A tracked classroom robot needs a lid over the front of its hull, between the two side walls. Heights are from the floor, x is forward from the hull's datum.

Requirements:
- Upper face at 107.5 mm.
- The side walls' inner faces are 137 mm apart. Their top edges lie at 104 mm here.
- M3 screws come in through each wall at x 117.5 and x 130, at a height of 99.5 mm. Nobody can hold a nut inside.
- A sloping panel ends at x 100.5 behind it. The front plate's inner face is at x 150 and its top edge at 105 mm. Its own side flanges lie against the walls from x 138 forward, up to a height of 102 mm.
- It carries nothing but the push of a hand, indoors.
- It comes off with a screwdriver.
- 1,000 a year.

A lid held by screws through the walls needs something upright for them to bite in. I fold a flange down each side of a 1.5 mm 5052-H32 sheet, 14 mm deep, with clinch nuts 8 mm below the upper face. The screws then go in from outside with one tool.

The flanges run from x 102.5 to 136.5, 1.5 mm short of the front plate's flanges. Ahead of them the sheet stays flat and widens to the full 137 mm, because it lies above the walls' edges there and can cover the corner. It stops at x 149, 1 mm short of the front plate's inner face. Where flange and wide part meet, a 2 mm notch runs 2 mm past the bend line, so that the fold doesn't tear the corner.

Six slots, 3 mm wide, are cut in the face in the same pass. Laser and brake suit the volume, and the blank is tumbled before anodising.

The part in FreeCAD (millimetres):

```python
"""Nose deck. z = 0 is its upper face, 107.5 mm above the floor; x is forward from the hull's datum, and y = 0 is midway between the walls."""

import math
import FreeCAD as App
import Part
from FreeCAD import Vector

SHEET = 1.5  # blue hull sheet; every inside bend radius is one thickness
FOLD = 2 * SHEET
CLINCH_HOLE = 4.2
HULL_HALF = 70
INSIDE = HULL_HALF - SHEET
PANEL_HALF = INSIDE - FOLD  # flat half width of a cross panel
NOSE_X = (102.5, 149)
NOSE_SCREWS = (117.5, 130)
NOSE_DROP = 8


def outline(*corners):
    """A polygon with rounded corners; a third number is that corner's own radius."""
    points = [Vector(c[0], c[1], 0) for c in corners]
    ends, arcs = [], []
    for i, corner in enumerate(corners):
        p = points[i]
        if len(corner) < 3:
            ends.append((p, p))
            arcs.append(None)
            continue
        radius = corner[2]
        u = (points[i - 1] - p).normalize()
        v = (points[(i + 1) % len(points)] - p).normalize()
        half = u.getAngle(v) / 2
        setback = radius / math.tan(half)
        first, last = p + u * setback, p + v * setback
        middle = p + (u + v).normalize() * (radius / math.sin(half) - radius)
        ends.append((first, last))
        arcs.append(Part.Arc(first, middle, last).toShape())
    edges = []
    for i, arc in enumerate(arcs):
        if arc:
            edges.append(arc)
        edges.append(Part.LineSegment(ends[i][1], ends[(i + 1) % len(ends)][0]).toShape())
    return Part.Face(Part.Wire(edges))


def holes(diameter, *spots):
    return [Part.makeCylinder(diameter / 2, SHEET + 2, Vector(x, y, -SHEET - 1)) for x, y in spots]


def slots(length, turn, *spots, width):
    r = width / 2
    h = length / 2 - r
    wire = Part.Wire([
        Part.LineSegment(Vector(-h, -r, 0), Vector(h, -r, 0)).toShape(),
        Part.Arc(Vector(h, -r, 0), Vector(h + r, 0, 0), Vector(h, r, 0)).toShape(),
        Part.LineSegment(Vector(h, r, 0), Vector(-h, r, 0)).toShape(),
        Part.Arc(Vector(-h, r, 0), Vector(-h - r, 0, 0), Vector(-h, -r, 0)).toShape(),
    ])
    slot = Part.Face(wire).extrude(Vector(0, 0, SHEET + 2))
    slot.rotate(Vector(0, 0, 0), Vector(0, 0, 1), turn)
    return [slot.translated(Vector(x, y, -SHEET - 1)) for x, y in spots]


def bend(x0, x1):
    """The bend along the panel's edge at +y, a quarter turn down."""
    edge = Part.Face(Part.makePolygon([
        Vector(x0, PANEL_HALF, 0), Vector(x1, PANEL_HALF, 0),
        Vector(x1, PANEL_HALF, -SHEET), Vector(x0, PANEL_HALF, -SHEET),
        Vector(x0, PANEL_HALF, 0),
    ]))
    return edge.revolve(Vector(0, PANEL_HALF, -FOLD), Vector(-1, 0, 0), 90)


def lip(x0, x1, depth, fold=FOLD, radius=2):
    """A plain flange, from the end of its bend."""
    return outline((x0, fold), (x1, fold), (x1, depth, radius), (x0, depth, radius))


def side_flanges(x0, x1, shape, screws, drop):
    """Both flanges of a cross panel, with the holes for their clinch nuts."""
    flange = shape.extrude(Vector(0, 0, -SHEET))
    flange = flange.cut(holes(CLINCH_HOLE, *[(x, drop) for x in screws]))
    # x stays along the edge, y turns down
    place = App.Placement(Vector(0, INSIDE, 0), App.Rotation(Vector(1, 0, 0), -90))
    side = bend(x0, x1).fuse(flange.transformed(place.toMatrix()))
    return [side, side.mirror(Vector(0, 0, 0), Vector(0, 1, 0))]


rear, front, mid = NOSE_X[0], 136.5, 128
nose = outline((rear, -PANEL_HALF), (front, -PANEL_HALF), (front, 2 - PANEL_HALF, 0.8), (front + 2, 2 - PANEL_HALF, 0.8), (front + 2, -INSIDE, 1), (NOSE_X[1], -INSIDE, 2),
               (NOSE_X[1], INSIDE, 2), (front + 2, INSIDE, 1), (front + 2, PANEL_HALF - 2, 0.8), (front, PANEL_HALF - 2, 0.8), (front, PANEL_HALF), (rear, PANEL_HALF))
nose = nose.extrude(Vector(0, 0, -SHEET))
nose = nose.cut(
    slots(66, 90, (mid - 11.5, 0), (mid + 11.5, 0), width=3)
    + slots(44, 90, (mid, 26), (mid, -26), width=3)
    + slots(29, 0, (mid, 56), (mid, -56), width=3)
)
nose = nose.multiFuse(side_flanges(rear, front, lip(rear, front, 14), NOSE_SCREWS, NOSE_DROP))

result = nose.removeSplitter()
Part.show(result)
```
